- Carries the side brush of a scrubbing robot on its gearmotor's shaft; hub and brush are replaced as one
- Datum: the shaft's lower tip, z up along the shaft, which leans 5°
- Shaft: 8 across, with a flat 3 from its axis over the lowest 20.5, and an M4 thread in its tip for a screw 10 long
- Torque: 0.5 Nm in work, 1.2 Nm in a jam
- Brush: a bought ring of tufted polypropylene, 44 bore, 60 outside, 7 thick, with its upper face 13 below the tip
- A felt ring, 22 outside, surrounds the shaft and ends 19.5 above the tip; the hub should touch it lightly to keep water out
- The floor is about 45 below the tip
- Wet, with detergent and grit; 3,000 a year

The brush ring is polypropylene, so the hub is too: the two can be spin-welded into one wear part, without screws or glue. Moulding forms the D-shaped bore directly.

A jam of 1.2 Nm bears on half the shaft's flat, 2.65 mm wide, at a lever of about 1.76 mm. That is 680 N. Over a bore 20 mm long it gives 680 / 53 = 13 MPa on average and twice that at the flat's edge. That is close to what polypropylene stands, so the jam is to be tested; a shorter neck would raise it.

These figures hold only if the flat bears along its whole length, so the bore has no draft and its flat stays 3.02 mm from the axis all the way up. A draft of 0.55° would set the flat back by 0.19 mm at the top, and the lower end would take most of the jam, at a pressure well above them. The round part is straight too: opposite the flat it takes the same 680 N, and if it touched the shaft only at the bottom, the hub would tip and load the flat's lower end again. To release the straight bore, the mould's core is polished lengthwise, and an ejector sleeve round it pushes on the neck's top.

The neck's top ends 20 mm above the tip and squeezes the felt by 0.5 mm. Under the tip a 3 mm web takes the M4 screw, which leaves 7 mm of thread in the shaft.

Below, a cone with a 3 mm wall widens to a flange 60 mm across, the ring's own size. A short skirt centres the ring's bore. The hollow underside avoids a thick lump that would sink.

The part in OpenSCAD (millimetres):

```openscad
// Brush hub. The origin is on the shaft's axis, 26 above its tip; z is up along the shaft.

$fn = 96;

eps = 0.01;

// Revolves a half section of (radius, z) points about z.
module turned(points) {
    rotate_extrude() polygon(points);
}

// A cored hole of diameter d, with a flat toward -x, that far from the axis. It has no draft, so that it bears along its whole length.
module d_bore(d, flat, z0, z1) {
    translate([0, 0, z0])
        linear_extrude(z1 - z0 + eps)
            intersection() {
                circle(d = d);
                translate([-flat, -d]) square(2 * d);
            }
}

difference() {
    turned([
        [2.25, -6], [6.6, -6], [7, -26], [9, -26], [22, -36], [30, -36], [30, -39],
        [22, -39], [22, -41.8], [21.8, -45], [19.4, -45], [19.2, -37.5], [8, -29], [2.25, -29]
    ]);
    d_bore(8.04, 3.02, -26, -6);
}
```
